Sealed lower chassis of a 13.5 kg lawn robot. Lid, hatch and covers follow its shape. Datum in mm: x forward from the axle, y left, z up from the lawn.

- Wheel drives, axle z 100: flanges seat at y ±111, spigots 57.9, screws at x ±33, z 76 and 124; gearbox clamps screw down at (±31, ±80), z 104
- Blade unit, axis (196.8, −69.2): tapered cup, 76.1 at its top, which travels from z 142 to 172; three 4 mm lugs at 80°, 200°, 320° key it; height gear rests at z 111
- Casters (402, ±122): 19 mm necks, flanges at z 90; magnets in the stem tops, z 141, are read from above
- Battery 46 × 104 × 70, from below, behind the axle
- Boards at z 140 and 146
- Three 16 mm sockets through the front wall, z 110
- Carried by one hand at the tail
- Splashing water, fertiliser; 20,000 a year

One piece has to hold every unit in line and keep water out, so I mould it in PP-GF30, which is stiff and takes up hardly any water. Walls are 4 mm, with 2 mm radii inside and 6 outside where they meet. It parts at the rim; slides form the axle seats and the socket holes.

The floor lies at z 55 at the rear and steps up to 85 in front to clear the blade unit. There a dome carries a well up to z 172, so the cup is guided over at least 36 mm even at its lowest. Well and cup taper alike, and 4.3 mm slots take the lugs.

The caster stems enter blind domes with 2.4 mm roofs: the magnets are read through them and water has no way in. The battery bay is likewise closed above and open below, but for one hole for its lead. A groove 2.7 deep in the rim squeezes a 4 mm sponge cord by a third. Ribs under the front floor stiffen it, and the grip is moulded onto the tail.

CAD program (build123d, mm):

```python
"""Tub. The sealed lower half of the chassis: it carries the drives, the battery, the boards and the casters."""

import math
from build123d import *

WALL = 3
CASE_WALL = 4
CASE_INSIDE_R, CASE_OUTSIDE_R = CASE_WALL / 2, 1.5 * CASE_WALL  # where walls of tub and lid meet
DRAFT = 0.02  # per mm of depth: upright walls lean a little over 1 degree
FINE_DRAFT = 0.01  # on ribs, bosses and guides
AXLE_Z = 100  # also the wheel's radius over its teeth
DIAL = (177, 0)
MODULE, PINION_TEETH, RING_TEETH = 2, 18, 54
SPINDLE_BEARING = -74  # direction from the dial to the blade spindle
CENTRES = MODULE * (PINION_TEETH + RING_TEETH) / 2
SPINDLE = (DIAL[0] + CENTRES * math.cos(math.radians(SPINDLE_BEARING)), DIAL[1] + CENTRES * math.sin(math.radians(SPINDLE_BEARING)))
PILOT = 3.1
BOSS = 8
SMALL_PILOT = 2.3
SMALL_BOSS = 6
TUB_Y, FRONT_X, FRONT_Y = 104, 417, 137
TUB = [(-93, -TUB_Y, 45), (100, -TUB_Y, 25), (140, -153, 30), (262, -153, 40), (310, -FRONT_Y, 40), (FRONT_X, -FRONT_Y, 15), (FRONT_X, FRONT_Y, 15), (362, FRONT_Y, 20),
       (329, TUB_Y, 20), (-93, TUB_Y, 45)]
RIM_Z, REAR_FLOOR, FRONT_FLOOR, RAMP = 142, 55, 85, (42, 70)
SEAL_LINE = 1.5
SEAL_DEPTH = 2.7
LID_SCREWS = [(-104, -55, 0), (-52, -115, 90), (62, -115, 90), (168, -164, 90), (245, -164, 90), (350, -148, 90), (428, -95, 180), (428, 0, 180),
              (428, 95, 180), (338, 128, 315), (250, 115, 270), (160, 115, 270), (62, 115, 270), (-52, 115, 270), (-104, 55, 0)]  # x, y, direction of the wall
FLOOR_RIBS = [((112, -114), (112, 101)), ((200, 26.5), (200, 101)), ((290, -140), (290, 101)), ((345, -134), (345, 115)), ((112.5, 27), (414, 27)),
              ((290.5, -27), (414, -27))]
COMBS = [((80, y), (335, y)) for y in (60, 78, 96)] + [((326, y), (405, y)) for y in (-54, -36, -18, 0, 18, 36)]
GRIP_X, GRIP_Y, GRIP_DEPTH = -118, 48, 20  # the carrying grip under the tail
BAY = (-78, -28, -62, 62)
BAY_TOP, BAY_LEAD, BAY_HOLE = 128, (-57, 52.5), (22, 11)  # the hole passes the plug for the main board
HATCH_SCREWS = [(x, y) for x in (-70, -46) for y in (-73, 73)]
BATTERY, BATTERY_Y = (46, 104, 70), -7
MAIN_Z = 140
MAIN_SCREWS = [(-37, -54), (-37, 54), (82, -69), (82, 69)]
FRONT_Z = 146
FRONT_SCREWS = [(378, -104), (400, -27), (378, 104)]
LEAD_SOCKETS, LEAD_Z, LEAD_HOLE = (-52, 52, -78), 110, 16.2
PAD_Y, PAD_BORE = 111, 58  # where the axle housing seats on the tub
HOUSING_SCREWS = [(x, z) for x in (-33, 33) for z in (-24, 24)]
SADDLE_D = 45
CLAMP_Y, CLAMP_X, CLAMP_Z = 80, 31, 104
CASTER_X = 402
CASTER_Y = 122
CASTER_DROP = 8
STEM_TOP = 141
CASTER_FLOOR, CASTER_CORNER, CASTER_TOP, CASTER_PILOT, CASTER_ROOF = 90, (368, 88), 124, 19, 2.4
CASTER_SCREWS = [(-7, 25), (7, 25)]  # from the stem, toward the centre line
CUT_HEIGHT = 45
CUT_TRAVEL = 15
DOME_R, DOME_Z, WELL_R, WELL_TOP = 68, 106, 38.05, 172
GEAR_Z = 111
GEAR_WIDTH = 8
LUGS, LUG_R = (80, 200, 320), 2
LUG_Z = CUT_HEIGHT + 100
GEAR_COVER_SCREWS = [(62, a) for a in (60, 152, 286)]
BELLOWS_SCREWS = [(63.5, 41 + 45 * k) for k in range(8)]


def polar(r, angle, about=(0, 0)):
    return about[0] + r * math.cos(math.radians(angle)), about[1] + r * math.sin(math.radians(angle))


def oblong(x0, x1, y0, y1, r):
    return [(x0, y0, r), (x1, y0, r), (x1, y1, r), (x0, y1, r)]


def outline(corners, z=0, grow=0):
    """A closed wire through corners (x, y, radius), counter-clockwise, moved outward by grow."""
    turns = []
    for before, corner, after in zip(corners[-1:] + corners[:-1], corners, corners[1:] + corners[:1]):
        p = Vector(corner[0], corner[1], z)
        a, b = (p - Vector(*before[:2], z)).normalized(), (Vector(*after[:2], z) - p).normalized()
        mitre = Vector(a.Y + b.Y, -a.X - b.X) / (1 + a.dot(b))
        p, side = p + mitre * grow, math.copysign(1, a.cross(b).Z)
        r = max(corner[2] + side * grow, 0.3) if len(corner) > 2 and corner[2] else 0
        run = r * abs(a.cross(b).Z) / (1 + a.dot(b))
        turns.append((p - a * run, p - (mitre - mitre.normalized()) * (side * r), p + b * run, r))
    edges = []
    for (start, middle, end, r), following in zip(turns, turns[1:] + turns[:1]):
        edges += [Edge.make_three_point_arc(start, middle, end)] if r else []
        edges.append(Edge.make_line(end, following[0]))
    return Wire(edges)


def drafted(corners, *levels):
    """A solid on that outline through levels (z, grow)."""
    return Solid.make_loft([outline(corners, z, grow) for z, grow in levels], ruled=True)


def turned(profile, at=(0, 0), angle=360):
    """The profile (radius, z) revolved about an upright axis."""
    face = Face(Wire.make_polygon([(r, 0, z) for r, z in profile]))
    return Solid.revolve(face, angle, Axis.Z).translate((at[0], at[1], 0))


def peg(at, d, tip, root, draft=FINE_DRAFT):
    """A boss or core pin, d across at z = tip and wider toward z = root."""
    return turned([(0, tip), (d / 2, tip), (d / 2 + draft * abs(root - tip), root), (0, root)], at)


def pin(at, d, z0, z1):
    return peg(at, d, z0, z1, 0)


def cored(at, d, mouth, tip):
    """A moulded hole, d across at its middle and wider toward its mouth."""
    return peg(at, d - FINE_DRAFT * abs(mouth - tip), tip, mouth)


def rib(a, b, thick, tip, root, draft=FINE_DRAFT):
    """A straight rib from a to b, thick at z = tip and thicker toward z = root."""
    side = (Vector(*b[:2]) - Vector(*a[:2])).normalized().cross(Vector(0, 0, 1)) * (thick / 2)
    corners = [(p[0] + s * side.X, p[1] + s * side.Y) for p, s in ((a, 1), (b, 1), (b, -1), (a, -1))]
    return drafted(corners, (tip, 0), (root, draft * abs(root - tip)))


def across(profile, y0, y1):
    """The side profile (x, z) drawn out from y0 to y1."""
    return Solid.extrude(Face(Wire.make_polygon([(x, y0, z) for x, z in profile])), (0, y1 - y0, 0))


def other_side(shape):
    return shape.mirror(Plane.XZ)


def cut(*shapes):
    add(list(shapes), mode=Mode.SUBTRACT)


def level_edges(shape, *heights):
    return [edge for edge in shape.edges() if any(all(abs((edge @ t).Z - z) < 0.01 for t in (0, 0.3, 1)) for z in heights)]


def rounded(solid, radius, *heights):
    """The solid with its edges at those heights rounded."""
    return solid.fillet(radius, level_edges(solid, *heights))


def inner_edges(builder, z):
    """The edges round all that stands on, or passes through, the level faces at that height."""
    return [edge for face in builder.faces().filter_by(Plane.XY) if abs(face.center().Z - z) < 0.01 for wire in face.inner_wires() for edge in wire.edges()]


def beside(edge, a, b, reach):
    """Whether the edge keeps within that reach of the line from a to b, in plan."""
    line = Edge.make_line(a, b)
    return all(line.distance_to((p.X, p.Y, 0)) < reach for p in (edge @ 0, edge @ 1))


def about_spindle(places):
    return [polar(r, angle, SPINDLE) for r, angle in places]


def lid_ears(z0, z1):
    return [Pos(x, y) * Rot(0, 0, way) * drafted([(-5, -5, 4.9), (9, -7.5, 0), (9, 7.5, 0), (-5, 5, 4.9)], (z0, 0), (z1, 0)) for x, y, way in LID_SCREWS]


def drive_frame(side):
    """z runs outward along the axle from the centre line; side is 1 on the left and -1 on the right."""
    return Pos(0, 0, AXLE_Z) * Rot(-side * 90, 0, 0)


def tub_form(depth):
    """The tub at that depth under its skin; its floor steps up to make room for the cutting unit."""
    rear, front, (foot, crest) = REAR_FLOOR + depth, FRONT_FLOOR + depth, (x - depth * 0.4 for x in RAMP)
    step = across([(-200, 40), (-200, rear), (foot, rear), (crest, front), (450, front), (450, 40)], -200, 200)
    for x, radius in ((foot, 2 * CASE_OUTSIDE_R - depth), (crest, CASE_OUTSIDE_R + depth)):
        step = step.fillet(radius, [edge for edge in step.edges().filter_by(Axis.Y) if abs(edge.center().X - x) < 0.01])
    form = drafted(TUB, (REAR_FLOOR - 1, -(RIM_Z - REAR_FLOOR + 1) * DRAFT - depth), (RIM_Z + depth, depth * DRAFT - depth)) - step
    return form.fillet(CASE_OUTSIDE_R - depth, [max(level_edges(form, rear), key=lambda edge: -edge.center().X)])


def caster_corners(lift):
    """The floor is higher over the casters."""
    corner = drafted(oblong(CASTER_CORNER[0], 440, CASTER_CORNER[1], 170, 6), (FRONT_FLOOR - 1, lift + 0.3), (CASTER_FLOOR + lift, lift))
    corner = rounded(corner, CASE_INSIDE_R, CASTER_FLOOR + lift)
    return corner, other_side(corner)


def caster_frame(side):
    """About that caster's stem; y runs toward the centre line."""
    return Pos(CASTER_X, side * CASTER_Y) * Rot(0, 0, 90 + side * 90)


def lead_frame(y):
    """On the outside of the tub's leaning front wall; z points out of it."""
    return Pos(FRONT_X - (RIM_Z - LEAD_Z) * DRAFT, y, LEAD_Z) * Rot(0, 90 + math.degrees(math.atan(DRAFT)), 0)


def bay_hole():
    (x, y), (length, width) = BAY_LEAD, BAY_HOLE
    return oblong(x - length / 2, x + length / 2, y - width / 2, y + width / 2, 4)


def towers():
    """Tall screw bosses, cored from below: place, floor, top, pilot hole."""
    return ([((x, y), REAR_FLOOR, CLAMP_Z, PILOT) for x in (-CLAMP_X, CLAMP_X) for y in (-CLAMP_Y, CLAMP_Y)]
            + [(at, FRONT_FLOOR, MAIN_Z, SMALL_PILOT) for at in MAIN_SCREWS[2:]]
            + [((x, y), CASTER_FLOOR if abs(y) > CASTER_CORNER[1] else FRONT_FLOOR, FRONT_Z, SMALL_PILOT) for x, y in FRONT_SCREWS])


STEM_GROOVE = CASTER_TOP + 1 + CASTER_DROP

bay, grip = oblong(*BAY, 4), [(GRIP_X, -GRIP_Y, 10), (TUB[0][0] + 2, -GRIP_Y, 0), (TUB[0][0] + 2, GRIP_Y, 0), (GRIP_X, GRIP_Y, 10)]
with BuildPart() as tub:
    add([tub_form(0), drafted(TUB, (RIM_Z - 5, 5.9), (RIM_Z, 6))])
    fillet(inner_edges(tub, RIM_Z - 5), CASE_INSIDE_R)
    add(lid_ears(RIM_Z - WALL, RIM_Z))
    # carrying grip: four fingers hook up behind its lip; its cheeks run down the tail
    cheeks = across([(GRIP_X - 1, RIM_Z), (GRIP_X - 1, RIM_Z - GRIP_DEPTH), (GRIP_X + 11, RIM_Z - GRIP_DEPTH), (TUB[0][0] + 3, RIM_Z - 3 * GRIP_DEPTH),
                     (TUB[0][0] + 3, RIM_Z)], -GRIP_Y - 1, GRIP_Y + 1)
    hollow = drafted([(x + 9 * (r == 0), y, r) for x, y, r in grip], (RIM_Z - 3 * GRIP_DEPTH, -3.2), (RIM_Z - CASE_WALL, -3.8))
    add((drafted(grip, (RIM_Z - 3 * GRIP_DEPTH, -0.6), (RIM_Z, 0)) & cheeks) - rounded(hollow, CASE_INSIDE_R, RIM_Z - CASE_WALL))
    cut(*caster_corners(0), tub_form(CASE_WALL).cut(*caster_corners(CASE_WALL)))
    # outsides of the battery bay and of the cutting unit's dome
    add([rounded(drafted(bay, (REAR_FLOOR + 1, CASE_WALL - 0.4), (BAY_TOP + CASE_WALL, CASE_WALL - 1.9)), CASE_WALL, BAY_TOP + CASE_WALL),
         rounded(peg(SPINDLE, 2 * (DOME_R + CASE_WALL), DOME_Z + CASE_WALL, FRONT_FLOOR + 1, DRAFT), CASE_WALL, DOME_Z + CASE_WALL)])
    fillet(inner_edges(tub, REAR_FLOOR + CASE_WALL) + inner_edges(tub, FRONT_FLOOR + CASE_WALL), CASE_INSIDE_R)
    # lid screw bosses, each tied to the wall
    add([peg((x, y), BOSS, RIM_Z - 14, RIM_Z - WALL) for x, y, _ in LID_SCREWS])
    add([rib(polar(3, way, (x, y)), polar(12.5, way, (x, y)), 1.8, RIM_Z - 13, RIM_Z - WALL) for x, y, way in LID_SCREWS])
    # ribs on the floor
    add([rib(a, b, 2.2, FRONT_FLOOR + 28, FRONT_FLOOR + CASE_WALL) for a, b in FLOOR_RIBS])
    # combs stiffen the floor and narrow the way to the cutting unit from the left and the front
    add([rib(a, b, 3, REAR_FLOOR, FRONT_FLOOR + 1) for a, b in COMBS])
    fillet([edge for edge in level_edges(tub, FRONT_FLOOR) if any(beside(edge, a, b, 2) for a, b in COMBS)], CASE_INSIDE_R)
    # battery bay, open below, with the bosses of its hatch
    add([peg(at, 10, REAR_FLOOR + 12, REAR_FLOOR + 1) for at in HATCH_SCREWS])
    add([peg(at, SMALL_BOSS, MAIN_Z, BAY_TOP + CASE_WALL) for at in MAIN_SCREWS[:2]])
    stops = [rib((x, BATTERY_Y + BATTERY[1] / 2 + 1.4), (x + way * 8, BATTERY_Y + BATTERY[1] / 2 + 1.4), 1.5, REAR_FLOOR + 30, BAY_TOP + 1)
             for x, way in ((BAY[0] - 1, 1), (BAY[1] + 1, -1))]
    stops += [rib((x, BAY[2] - 1), (x, BATTERY_Y - BATTERY[1] / 2 - 0.7), 1.5, REAR_FLOOR + 30, BAY_TOP + 1) for x in (BAY[0] + 14, BAY[1] - 14)]
    cut(rounded(drafted(bay, (REAR_FLOOR - 1, 0), (BAY_TOP, -1.5)), CASE_INSIDE_R, BAY_TOP).cut(*stops), drafted(bay_hole(), (BAY_TOP - 1, 0), (BAY_TOP + 5, 0)))
    cut(*(pin(at, 5, REAR_FLOOR - 1, REAR_FLOOR + 6) + pin(at, 4.4, REAR_FLOOR, REAR_FLOOR + 9.5) for at in HATCH_SCREWS))
    # saddles and seats of the gearmotors
    for side in (-1, 1):
        frame = drive_frame(side)
        add(rib((-CLAMP_X + 5, side * CLAMP_Y), (CLAMP_X - 5, side * CLAMP_Y), 2.2, AXLE_Z - 8, REAR_FLOOR + 1) - frame * pin((0, 0), SADDLE_D, 60, 90))
        add([frame * peg((0, 0), PAD_BORE + 8.6, PAD_Y, TUB_Y - 2.5), *(frame * peg(at, BOSS, PAD_Y, TUB_Y - 2.5) for at in HOUSING_SCREWS)])
        gland = turned([(0, 96), (PAD_BORE / 2, 96), (PAD_BORE / 2, TUB_Y - 2.5), (PAD_BORE / 2 + 0.1, PAD_Y - 2), (PAD_BORE / 2 + 3.1, PAD_Y - 2),
                        (PAD_BORE / 2 + 3.1, PAD_Y + 1), (0, PAD_Y + 1)])
        cut(frame * gland, *(frame * cored(at, PILOT, PAD_Y + 1, PAD_Y - 9.6) for at in HOUSING_SCREWS))
    # towers for the clamps and the boards
    add([peg(at, 12.6, top - 12, floor + 1) + peg(at, pilot * 2.6, top, top - 12) for at, floor, top, pilot in towers()])
    cut(*(peg(at, 7.4, top - 14.5, floor - 1) for at, floor, top, _ in towers()), *(cored(at, pilot, top + 1, top - 11) for at, _, top, pilot in towers()))
    # a blind dome over each caster brings its magnet close under the front board without a way in for water
    shoulder, roof, r = STEM_GROOVE + 2.5, STEM_TOP + 1, CASTER_PILOT / 2
    for frame in map(caster_frame, (-1, 1)):
        add(frame * turned([(0, CASTER_FLOOR + 1), (r + 3.6, CASTER_FLOOR + 1), (r + 3, shoulder + WALL), (9, shoulder + WALL), (8.9, roof + CASTER_ROOF),
                            (0, roof + CASTER_ROOF)]))
        add([frame * peg(at, BOSS, CASTER_FLOOR + 13.5, CASTER_FLOOR + 1) for at in CASTER_SCREWS])
        cut(frame * turned([(0, CASTER_FLOOR - 1), (r + 0.1, CASTER_FLOOR - 1), (r + 0.1 - FINE_DRAFT * (shoulder - CASTER_FLOOR + 1), shoulder), (6.1, shoulder),
                            (6, roof), (0, roof)]))
        cut(*(frame * cored(at, PILOT, CASTER_FLOOR - 1, CASTER_FLOOR + 11) for at in CASTER_SCREWS))
    cut(*(lead_frame(y) * pin((0, 0), LEAD_HOLE, -CASE_WALL - 1, 1) for y in LEAD_SOCKETS))
    # dome and slotted well of the cutting unit
    add(turned([(0, DOME_Z + CASE_WALL), (46.5, DOME_Z + CASE_WALL), (46.5, GEAR_Z), (WELL_R + 4.4, GEAR_Z), (WELL_R + 3.8, WELL_TOP), (0, WELL_TOP)], SPINDLE))
    add([peg(at, SMALL_BOSS, GEAR_Z + GEAR_WIDTH + 0.4, DOME_Z + CASE_WALL) for at in about_spindle(GEAR_COVER_SCREWS)])
    add([peg(at, SMALL_BOSS, DOME_Z + 12.5, DOME_Z + CASE_WALL) for at in about_spindle(BELLOWS_SCREWS)])
    cut(rounded(peg(SPINDLE, 2 * DOME_R, DOME_Z, FRONT_FLOOR - 1, DRAFT), CASE_INSIDE_R, DOME_Z), peg(SPINDLE, 2 * WELL_R, DOME_Z - 1, WELL_TOP + 1, 0.009))
    cut(*(rib(polar(36, a, SPINDLE), polar(44, a, SPINDLE), 2 * LUG_R + 0.3, LUG_Z - CUT_TRAVEL - LUG_R - 1, WELL_TOP + 1, 0.009) for a in LUGS))
    # seal groove and pilot holes
    cut(drafted(TUB, (RIM_Z - SEAL_DEPTH, SEAL_LINE + 2.15), (RIM_Z + 1, SEAL_LINE + 2.25))
        - drafted(TUB, (RIM_Z - 4, SEAL_LINE - 2.1), (RIM_Z + 2, SEAL_LINE - 2.25)))
    cut(*(cored((x, y), PILOT, RIM_Z + 1, RIM_Z - 11.5) for x, y, _ in LID_SCREWS), *(cored(at, SMALL_PILOT, MAIN_Z + 1, MAIN_Z - 9) for at in MAIN_SCREWS[:2]),
        *(cored(at, SMALL_PILOT, DOME_Z + 15, DOME_Z + CASE_WALL) for at in about_spindle(GEAR_COVER_SCREWS)),
        *(cored(at, SMALL_PILOT, DOME_Z - 1, DOME_Z + 10) for at in about_spindle(BELLOWS_SCREWS)))

result = tub.part
```
